An orbital shaker needs a heavy block that holds its three crankshafts parallel and steadies it on the bench. Origin: drive centre, on the block's underside.

- Shaft axes at (0, 58) and (±55, −58). Each runs in a 26 × 8 mm bearing at z 6 to 14, kept down by a 26 mm bore circlip, and a 30 × 9 mm bearing at z 28 to 37. Both go in from above. The load turns with the shaft, so the outer rings must not creep.
- A motor plate rests at z 46 on M4 threads at (0, −95) and (0, −17). The motor, 42 mm square, hangs to z 5 at (0, −56) and slides 3 mm each way in y.
- M5 threads for case and feet at (±90, −100), (±90, 50), (±99, −166) and (±91, 110). Two case pins, 8 mm at the root, at (±70, 0).
- Clear width 217 mm; turning weights pass at z 41.
- Turning force up to 60 N.
- Mass at least 6 kg. 3,000 a year.

Mass and stiff bearing seats point to one piece of cast iron, sand cast and then machined. A plate of 214 × 300 × 15 mm provides most of the mass, about 6.6 kg after the motor's window. That window is 53 mm square at the top and narrows with the draft, which still leaves 2 mm beside the motor at either end of its slide.

Three hubs, 40 mm across at the root and 38 mm high, hold the bearings. Each well is stepped so that every seat is bored from above in one set-up, which keeps the two bearings of a shaft in line. The lower seat is 25.985 mm and the upper one 29.985 mm, so the rings are tight. Between them the bore opens to 26.2 mm, and the lower bearing drops freely to its own seat. A 22 mm hole leaves a lip below it, and a groove above takes the circlip.

Two 16 mm posts carry the motor plate. Walls have 2° draft, and hubs and posts meet the plate with 3 mm fillets.

CAD program (CadQuery, mm):

```python
"""Base."""

import math
import cadquery as cq


def tan(degrees):
    return math.tan(math.radians(degrees))


def pair(x, y):
    return [(-x, y), (x, y)]


FLOOR = 21
FEET = pair(99, -166) + pair(91, 110)
BASE_SCREWS = pair(90, -100) + pair(90, 50)
BASE_PINS = pair(70, 0)
BASE_PIN_HOLE = 8.5
CRANKS = [(0, 58)] + pair(55, -58)  # the first is driven
BEARING_D = 26
BEARING_W = 8
BEARING_LIP = 22
MAIN_D = 30
MAIN_W = 9
WELL_BORE = BEARING_D - 0.015
MAIN_BORE = MAIN_D - 0.015
BASE_HALF, BASE_FRONT, BASE_BACK, BASE_T, CAST_DRAFT = 107, -178, 122, 15, 2
HUB_D, HUB_H, BEARING_STEP, WELL_LEAD, WELL_RELIEF = 40, 38, 6, 1, BEARING_D + 0.2  # the base's bearing wells, from its underside
BORE_GROOVE = (27.2, 1.3)
BELT_SPAN = 114
MOTOR_AT, MOTOR_Z = (0, CRANKS[0][1] - BELT_SPAN), 67
MOTOR_WINDOW = 52
POST_Y = 39
POST_D = 14
POST_THREAD = 11
POSTS = [(MOTOR_AT[0], MOTOR_AT[1] + side * POST_Y) for side in (-1, 1)]


def level(z):
    return cq.Workplane("XY", origin=(0, 0, z))


def rounded(width, height, radius):
    return cq.Sketch().rect(width, height).vertices().fillet(radius)


def base_casting(stock=0.0):
    """The base as cast, with stock on its underside and on top of wells and posts."""
    outline = rounded(2 * (BASE_HALF + stock * tan(CAST_DRAFT)), BASE_BACK - BASE_FRONT + 2 * stock * tan(CAST_DRAFT), 10)
    casting = (
        cq.Workplane("XY", origin=(0, (BASE_FRONT + BASE_BACK) / 2, -stock))
        .placeSketch(outline)
        .extrude(BASE_T + stock, taper=CAST_DRAFT)
    )
    window = (
        cq.Workplane(cq.Plane(origin=(*MOTOR_AT, BASE_T), xDir=(1, 0, 0), normal=(0, 0, -1)))
        .placeSketch(rounded(MOTOR_WINDOW + 1, MOTOR_WINDOW + 1, 5))
        .extrude(BASE_T + stock, taper=CAST_DRAFT)
    )
    casting = casting.cut(window)
    for places, d, height in ((CRANKS, HUB_D, HUB_H), (POSTS, POST_D + 2, MOTOR_Z - FLOOR)):
        casting = casting.union(
            level(BASE_T).pushPoints(places).circle(d / 2).extrude(height - BASE_T + stock, taper=CAST_DRAFT)
        )
    return (
        casting.edges("%CIRCLE")
        .filter(lambda e: e.IsClosed() and abs(e.Center().z - BASE_T) < 0.1)
        .fillet(3)
    )


base = (
    base_casting()
    .copyWorkplane(level(HUB_H))
    .pushPoints(CRANKS)
    .cboreHole(BEARING_LIP, WELL_BORE, HUB_H - BEARING_STEP)
    .pushPoints(CRANKS)
    .hole(WELL_RELIEF, HUB_H - BEARING_STEP - BEARING_W)  # the lower bearing drops through to its own seat
    .pushPoints(CRANKS)
    .hole(MAIN_BORE, WELL_LEAD + MAIN_W)
    .cut(level(HUB_H - WELL_LEAD).pushPoints(CRANKS).circle(MAIN_BORE / 2).extrude(WELL_LEAD, taper=-30))
    .cut(level(BEARING_STEP + BEARING_W).pushPoints(CRANKS).circle(BORE_GROOVE[0] / 2).extrude(BORE_GROOVE[1]))
    .copyWorkplane(level(MOTOR_Z - FLOOR))
    .pushPoints(POSTS)
    .hole(4, POST_THREAD)
    .copyWorkplane(level(BASE_T))
    .pushPoints(FEET + BASE_SCREWS)
    .hole(5)
    .pushPoints(BASE_PINS)
    .hole(BASE_PIN_HOLE)
)

result = base
```
